Six power semiconductors are screwed to a live-grounded aluminium sink in a server power supply. Something between them must pass the heat and stop the voltage. Datum: front end of the sink, at board level; y along the sink, z up, in mm.
- Sink's flat face: y 0 to 85, z 2 to 29.9.
- M3 screws at z 19.5, y 5.2, 17.2, 28, 42, 59.5 and 76.5.
- The first three devices have insulated backs, 10 wide, z 6.8 to 22.3.
- The other three are 16 wide, z 4.7 to 25.7. Their metal backs stand at up to 410 V against the sink.
- Up to 4 W from each device, at no more than 10 K across this part.
- Sink to about 110 °C. 200,000 sets a year.

A soft, filled silicone sheet on glass cloth insulates and needs no grease. I take it 0.3 mm thick. The worst case is a small device: 4 W through 10 × 15.5 mm. At 1 W/mK the sheet alone takes 0.0003 / 0.000155 × 4 = 8 K. Its two faces add contact resistance, which I assume at 0.00015 m²K/W together: 0.00015 / 0.000155 × 4 = 4 K. That makes 12 K, over the 10 K allowed. So the sheet must be a 2 W/mK grade, which takes 4 K itself and 8 K with its faces.

One strip serves all six devices, so there is one piece to place and none to forget. It also gives the insulated devices the same seat height as the live ones. It is cut on a steel-rule die, and drawn at 87 × 26 mm, with six 3.2 mm holes for the screws.

The strip reaches 2.7 mm below the large devices and 2.3 mm above them. At the rear end the sink stops 0.5 mm beyond the last live device. A strip of 85 × 25 mm would stop there too, and only 1.3 mm above the devices. Taking the live metal to the edge of its package, the path round such a strip to the sink would be 0.5 + 0.3 = 0.8 mm at the rear, and 1.3 + 0.3 = 1.6 mm at the top. At 410 V IEC 60664-1 asks for about 2 mm of creepage, even on silicone in a fairly clean case. So the strip reaches y 87 and z 28: it overhangs the sink's rear end by 2 mm, and the paths are 2.5 + 0.3 + 2 = 4.8 mm and 2.3 + 0.3 = 2.6 mm. That edge and the rims of the screw holes are the places to watch in the voltage test.

The model, in CadQuery:

```python
"""Thermal pad. One insulating strip behind all power devices. Its x is the brief's y plus 42, its y is the brief's z, and z = 0 lies on the sink."""

import cadquery as cq

SINK_Y = (42, 127)
DEVICE_HOLE = 19.5
PAD_T = 0.3
OVERHANG = 2  # past the sink's rear end, for creepage from the last live device
DEVICES = {"live leg": (47.2, "TO-220AB"), "neutral leg": (59.2, "TO-220AB"), "boost diode": (70, "TO-220AC"),
           "boost switch": (84, "TO-247"), "high switch": (101.5, "TO-247"), "low switch": (118.5, "TO-247")}


def span(u0, u1, v0, v1, height, radius):
    """A plate between two pairs of coordinates, its corners rounded."""
    return (
        cq.Workplane("XY")
        .box(u1 - u0, v1 - v0, height, centered=False)
        .edges("|Z")
        .fillet(radius)
        .translate((u0, v0, 0))
    )


holes = (
    cq.Workplane("XY")
    .pushPoints([(y, DEVICE_HOLE) for y, package in DEVICES.values()])
    .circle(1.6)
    .extrude(PAD_T)
)

pad = span(SINK_Y[0], SINK_Y[1] + OVERHANG, 2, DEVICE_HOLE + 8.5, PAD_T, 0.5).cut(holes)

result = pad
```
